- Shuts the motor amplifier on the right flank of a tracked robot, inside the loop of the track. IP67, stones and mud.
- Datum: floor under the drive axle; y forward, z up; depth from the side plate's outer face.
- It seats on the flat side plate over a 1 mm rubber gasket, squeezed to 0.8.
- Inside: an amplifier 124 x 104 and 58 deep, centred at (y -385, z 160), and a 56 mm cable port at (-212, 165).
- It carries a flat braking resistor, 106 x 96 x 6, at (-256, 160), and takes its heat: bursts of 880 W, 3 kJ.
- Room: drive wheel of radius 161 at (0, 177); rear wheel of radius 100 at (-587, 122), which slides 18 forward to slacken the track; rollers' rail up to z 80; track above, at z 292 over y -170 and z 233 over y -482. Depth 100.
- One per robot, 60 a year.

The space between wheels, rail and track is a lopsided quadrilateral, and the cover fills it: 312 mm long, 144 mm high at the rear and 202 at the front, 91 mm deep. The rear wheel runs 5 mm behind it and would strike it on its way forward, so the cover comes off before the track is slackened. A folded box would need welded corners and would pass heat on poorly. At 60 a year a sand casting in A356 gives the shape, with a pattern instead of a die.

Walls and crown are 5 mm, with 1.5 degrees of draft so that it leaves the sand. The resistor screws flat against the inside of the crown, which spreads its heat to the outer air. Its four M4 screws come from outside, through 4.5 mm holes in the crown. To keep IP67, their heads sit on flange sealant, and all the cover's screws go in with sealing thread lock, which also shuts the side plate's tapped holes.

Six pillars stand inside the rim and take M6 screws. Their heads sit 46 mm down in counterbores, out of the stones' way, and shorter screws do. The pillars widen toward the crown. Beside the corner counterbores the outer wall thins to about 1.3 mm where the crown's 5 mm rounding starts, and runs out to nothing within it, as the counterbores cut through the rounding; a chip there opens neither the inside nor the gasket. The rim is faced flat for the gasket. The crown has a shallow panel and a notch.

The model, in CadQuery:

```python
"""Right amplifier cover.

x is the brief's y (forward) and y its z (up), from the same datum; z is the depth, counted from the rim, which stands 0.8 off the side plate.
"""

import math
import cadquery as cq

CLEAR = {3: 3.4, 4: 4.5, 5: 5.5, 6: 6.6, 8: 9, 10: 11, 12: 13.5}
HEAD = {3: 5.5, 4: 7, 5: 8.5, 6: 10, 8: 13, 10: 16, 12: 18}
DRAFT = 1.5
STOCK = 3  # left on castings where they are machined


def polar(r, angle, centre=(0, 0)):
    return centre[0] + r * math.cos(math.radians(angle)), centre[1] + r * math.sin(math.radians(angle))


POD = [(-482, 84), (-170, 84), (-170, 286), (-482, 228)]
POD_H, POD_SCREWS = 91, [(-471, 95), (-330, 95), (-181, 95), (-181, 273), (-330, 245), (-471, 219)]
POD_PANEL, POD_NOTCH, POD_NOTCH_DEPTH = (-452, -318, 130, 174), 16, 20
RESISTOR = (-256, 160)


def pod_outside():
    """z = 0 at the rim, which faces the side plate."""
    body = (
        cq.Workplane("XY", origin=(0, 0, -STOCK))
        .polyline(POD).close()
        .offset2D(-14).offset2D(14)  # corners of radius 14
        .extrude(POD_H + STOCK, taper=DRAFT)
        .faces(">Z").edges().fillet(5)
    )
    x0, x1, y0, y1 = POD_PANEL
    panel = (
        cq.Workplane(cq.Plane(((x0 + x1) / 2, (y0 + y1) / 2, POD_H), (1, 0, 0), (0, 0, -1)))
        .placeSketch(cq.Sketch().rect(x1 - x0, y1 - y0).vertices().fillet(4))
        .extrude(1, taper=30)
    )
    return body.cut(panel)


def pod_room():
    room = (
        cq.Workplane("XY", origin=(0, 0, -STOCK))
        .polyline(POD).close()
        .offset2D(-14).offset2D(14 - 5)  # 5 inside the outline
        .extrude(POD_H - 5 + STOCK, taper=DRAFT)
    )
    boss = (
        cq.Workplane("XZ")
        .polyline([(0, -STOCK), (9, -STOCK), (11.5, POD_H - 20), (25, POD_H), (0, POD_H)]).close()
        .revolve(360, (0, 0, 0), (0, 1, 0))
    )
    for x, y in POD_SCREWS:
        room = room.cut(boss.translate((x, y, 0)))
    return room


part = pod_outside().cut(pod_room())
part = part.cut(cq.Workplane("XY").rect(1200, 1200).extrude(-STOCK))

# screws
part = (
    part.faces(">Z").workplane(origin=(0, 0, POD_H))
    .pushPoints(POD_SCREWS)
    .cboreHole(CLEAR[6], HEAD[6] + 1, POD_H - 45)
)

# resistor
part = (
    part.faces(">Z").workplane(origin=(*RESISTOR, POD_H))
    .rarray(94, 84, 2, 2)
    .hole(CLEAR[4])
)

# notch
part = (
    part.faces(">Z").workplane(origin=(*polar(15, 100, POD_SCREWS[4]), POD_H))
    .slot2D(30 + POD_NOTCH, POD_NOTCH, 100)
    .cutBlind(-POD_NOTCH_DEPTH)
)

result = part
```
